- Gives two cabinet doors a sealing face inside the mouth of a folded steel box, 748 x 270 mm inside. Datum: the box's centre, the sealing face.
- Each door carries a ring of soft foam, 334 x 252 outside and 10 wide, centred 179 mm left or right. Shut, it presses with 60 N and must lie on flat metal all round.
- The right door's lock sits 40 mm right of centre. Its cam reaches 36 mm toward the middle and pulls against the frame's back.
- Hands and tools must get in: at least 290 x 210 clear behind each door.
- Up to 24 mm of depth is free behind the face; beyond that stands the nut of a sounder on the box's floor. The box's walls are powder coated.
- Grinding dust outside, electronics inside.
- 100 a year.

One sheet with two windows seals better than assembled strips. It is 3 mm S235, laser-cut and powder coated, 746 x 268, with its two long edges folded back 22 mm to stiffen it and to hold eight M4 threads for screws through the box's walls.

That leaves 1 mm all round for coats and bend errors; sealant fills it after fitting.

The windows are 310 x 228 with 6 mm corners. The foam's inner edge then lies 2 mm outside the window. Its outer edge is 126 from the centre line, and the face stays flat to 128, where the bends begin.

Between the windows stands a 48 mm post. Both foam rings land on it, 24 mm apart, and the cam hooks 20 mm behind its edge. So the lock pulls right beside the seal.

The model, in CadQuery:

```python
"""Door frame. The doors' gaskets shut on it, and the lock's cam turns behind its mullion."""

import cadquery as cq

BOX_W = 752
BOX_H = 274
SHEET_T = 2
PORT_W, PORT_H, PORT_Y, PORT_R = 310, 228, 179, 6
JAMB_T, JAMB_FOOT, JAMB_SCREW_AT, JAMB_SCREW_YS = 3, 22, 14, (-300, -100, 100, 300)
JAMB_PLAY = 1  # all round the frame: two coats take 0.14 and the bends up to 0.5, and sealant fills the rest
SIDES = (-1, 1)


def block(w, h, z0, z1, r):
    """A bar along X with its two lower edges rounded."""
    return (
        cq.Workplane("XY", origin=(0, 0, z0))
        .box(w, h, z1 - z0, centered=(True, True, False))
        .edges("|X and <Z")
        .fillet(r)
    )


def trough(length, width, leg, t, r):
    """A sheet with two edges folded up."""
    return block(length, width, 0, leg, r + t).cut(block(length + 2, width - 2 * t, t, leg + 10, r))


JAMB_W, JAMB_H = (size - 2 * (SHEET_T + JAMB_PLAY) for size in (BOX_W, BOX_H))

ports = (
    cq.Workplane("XY")
    .pushPoints([(s * PORT_Y, 0) for s in SIDES])
    .rect(PORT_W, PORT_H)
    .extrude(JAMB_T)
    .edges("|Z")
    .fillet(PORT_R)
)
screws = (
    cq.Workplane("XZ", origin=(0, 0, JAMB_SCREW_AT))
    .pushPoints([(y, 0) for y in JAMB_SCREW_YS])
    .circle(2)
    .extrude(JAMB_H, both=True)
)

result = trough(JAMB_W, JAMB_H, JAMB_FOOT, JAMB_T, JAMB_T).cut(ports).cut(screws)
```
